Behind the steel arc plates of each breaker pole we want a screen that lets cooled gas out toward the line end but holds the arc back.

Datum: middle of the pole's centre line on the case's back; y to the line end, z forward.
- Arc chute: ends at y 51.3; its plates stand from z 17 to 47.
- Chamber: end wall at y 53.0 at the floor; 17.1 wide there and 18 at its rim; floor z 4, with a radius of 2 along both sides. The end wall meets floor and sides with a radius of 0.7.
- Gas way through the end wall: 11.4 wide at the rim, a little less below.
- Copper strap: 10 wide, crosses here with its top at z 14.
- Case's cover: closes the chamber at z 58, but is hollow over the chute, 14.8 wide and as far as y 52.

The screen is dropped in from the front before the cover goes on, and is held by these neighbours alone. It meets hot gas from faults of up to 65 kA. Yearly number: 12,000.

Only 1.7 mm is free between the chute and the chamber's end, so the screen is a flat sheet of 1.5 mm vulcanised fibre. Fibre insulates, and under an arc it gives off gas that helps to cool it.

The sheet is 16.4 wide. A notch 11 wide lets it stand astride the strap and rest on it at z 14. Its feet end at z 4.7 with rounded corners, clear of the radii along the chamber's floor. The top is at z 57.8, so the cover keeps it in with 0.2 of play.

Seven holes of 5 mm give the gas 7 x 19.6 = 137 mm². They stand at every 5 mm of height, alternately 3.2 left and right of the middle. In a single column they would touch; staggered, 3.1 of fibre remains between neighbours. Together they span 11.4, the width of the gas way behind.

A steel-rule die cuts outline and holes in one stroke, and is cheap enough for 12,000 a year.

CAD program (OpenSCAD, mm):

```openscad
// Vent baffle. Stands astride the line strap behind the arc plates; its staggered holes let the cooled gas out at the line end.
// Drawn with its face toward the arc plates at y = 0, which is y 51.4 from the brief's datum; z is the brief's.

$fn = 96;

ROOT_FILLET = 0.7;
PIN_PLAY = 0.1;
CASE_SPLIT = 58;
CASE_FLOOR = 4;
SHEET_T = 1.5;
CASE_FILLET = CASE_FLOOR / 2;
STRAP_W = 10;
STRAP_T = 2;
STRAP_Z = 12;
BAFFLE_W = 16.4;
VENT_D = 5;
VENT_X = 3.2;
VENT_Z = [22 : 5 : 52];

// Stands a sketch in x and z upright; it fills y from 0 to t.
module front(t) {
    translate([0, t, 0])
        rotate([90, 0, 0])
            linear_extrude(t)
                children();
}

// A rectangle centred on x = 0, with rounded corners.
module band(width, v0, v1, radius) {
    offset(r = radius)
        translate([-width / 2 + radius, v0 + radius])
            square([width - 2 * radius, v1 - v0 - 2 * radius]);
}

// A fibre wall across the arc chamber; it rests on the line strap, with its feet clear of the floor's fillets.
module astride_strap() {
    difference() {
        band(BAFFLE_W, CASE_FLOOR + ROOT_FILLET, CASE_SPLIT - 2 * PIN_PLAY, CASE_FILLET - ROOT_FILLET);
        band(STRAP_W + 1, 0, STRAP_Z + STRAP_T, 0.5);
    }
}

module baffle() {
    front(SHEET_T)
        difference() {
            astride_strap();
            for (z = VENT_Z)
                translate([((z - VENT_Z[0]) / VENT_Z[1] % 2 == 0 ? 1 : -1) * VENT_X, z])
                    circle(d = VENT_D);
        }
}

baffle();
```
